- The soft face of an air-worked pusher that steadies fresh, warm plastic mouldings. It must not mark them or slip on them.
- Carrier: an aluminium plate, 24 × 34 × 3 mm with 1.5 mm corner radii. Its front is the datum; screw and pins lie level with it or below.
- Behind the plate there is 4 mm of free space at rest, crossed only by the pusher's rod and two 3 mm guide pins. The pin nearest the rim stands 0.9 mm in from one short edge of the plate.
- Push: up to 47 N. The moulding also drags sideways with up to 9 N.
- The customer should be able to change it by hand, without tools or glue.
- 400 a year, plus spares.

Warm mouldings and a grip that leaves no mark point to silicone, pressed in a two-plate mould that parts at the pad's back.

To go on without glue, the pad is a cap. A 1 mm skirt wraps the plate's rim, and a lip 1 mm thick hooks 0.8 mm behind it all round, which stops 0.1 mm short of the nearest guide pin. It stretches on and peels off by hand, and 3 mm of the free space behind stays open. The skirt also keeps aluminium edges away from the moulding.

The front is 3 mm thick and carries 88 studs, each 2.2 mm square and 0.7 mm high, at 3 mm pitch. Each can squash a little by itself to follow an uneven surface. Their tops add up to about 290 mm², so 47 N presses at 0.16 MPa. Studs taper 15° to leave the mould, and the front rim is rounded to 1 mm.

The model, in CadQuery:

```python
"""Pad. A cap that is stretched over the plate, whose front lies at z = 0; studded face up."""

import cadquery as cq

PAD_W, PAD_H, PAD_R, PAD_BLEND, PAD_PLATE_T, PAD_T = 26, 36, 2.5, 1, 3, 3
PAD_SKIRT, PAD_LIP = 1, 0.8  # the silicone wraps the plate's rim and hooks behind it
NUB, NUB_H, NUB_PITCH, NUBS, NUB_DRAFT = 2.2, 0.7, 3, (8, 11), 15


def pad_block(bottom, top=0, inset=0):
    return (
        cq.Workplane("XY", origin=(0, 0, bottom))
        .rect(PAD_W - 2 * inset, PAD_H - 2 * inset)
        .extrude(top - bottom)
        .edges("|Z")
        .fillet(PAD_R - inset)
    )


PAD_BACK = -PAD_PLATE_T - PAD_SKIRT


def pad_room():
    """The room for the plate, and the window behind it."""
    room = pad_block(-PAD_PLATE_T, inset=PAD_SKIRT)
    return room.union(pad_block(PAD_BACK, inset=PAD_SKIRT + PAD_LIP))


nubs = (
    cq.Workplane("XY", origin=(0, 0, PAD_T))
    .rarray(NUB_PITCH, NUB_PITCH, *NUBS)
    .rect(NUB, NUB)
    .extrude(NUB_H, taper=NUB_DRAFT)
)
pad = (
    pad_block(PAD_BACK, PAD_T)
    .faces(">Z")
    .edges()
    .fillet(PAD_BLEND)
    .cut(pad_room())
    .union(nubs)
)

result = pad
```
